A vibrating screen is lifted by four lugs, each welded to the inside of a 9.53 mm side wall, and the wall needs reinforcing on its outside behind each lug. Measured down from the wall's top edge, the lug laps the wall by 65 mm over a width of 190 mm, and the wall's flat face begins at 21.5 mm, below a fold. Two ribs, 9.53 mm thick and 40 mm deep, leaning 20 degrees from upright, bound the space with 219.9 mm between them measured level. At the lug's lower edge, its middle lies 44 mm from the midline between the ribs, toward the side they lean to. If only two lugs carry, each takes 31 kN. In service the wall shakes at 4.2 g outdoors. We need 160 a year.

The lug pulls on one face of the wall, so it bends the plate as well as stretching it. I double the plate with 7.94 mm of S235. Once welded, wall and pad are 17.5 mm thick together, and resist bending (17.5/9.53)² = 3.4 times as well as the wall alone.

The outline is a parallelogram with its ends at the ribs' 20 degrees. It fills the 219.9 mm between them, so the wall is doubled from rib to rib. The lug's lower edge crosses one rib and ends 19 mm past it, on single wall. I leave that end undoubled, since the rib, which stands 40 mm off the wall, stiffens it more than a pad would. The pad is 63.5 mm high: it starts just under the fold and ends 85 mm below the wall's top edge, 20 mm lower than the lug. The two lower weld lines therefore don't lie back to back.

It is a flat laser-cut blank without holes or bends, and the same blank serves both walls when turned over.

The part in build123d (millimetres):

```python
"""Lug pad. Doubles the side plate behind a lug, between two ribs.

The origin is amid the pad's lower edge and its thickness, 85 below the wall's top edge; y is up.
"""

import math
from build123d import *

def cos(degrees):
    return math.cos(math.radians(degrees))


def tan(degrees):
    return math.tan(math.radians(degrees))


SLOPE = 20
SIDE_H = 1530
SIDE_T = 9.53
FOLD_R = 12
RIB_T = 9.53
STRIP_W = 230
PAD_W = STRIP_W * cos(SLOPE) - RIB_T
LUG_PAD_Z, LUG_PAD_T = 1445, 7.94


def leaning(at, z):
    """The x at height z over the pad's lower edge of a line that leans like the ribs and starts there at x = at."""
    return at - z * tan(SLOPE)


half, height = PAD_W / 2 / cos(SLOPE), SIDE_H - FOLD_R - SIDE_T - LUG_PAD_Z
with BuildPart() as part:
    with BuildSketch():
        Polygon((-half, 0), (half, 0), (leaning(half, height), height), (leaning(-half, height), height), align=None)
    extrude(amount=LUG_PAD_T / 2, both=True)

result = part.part
```
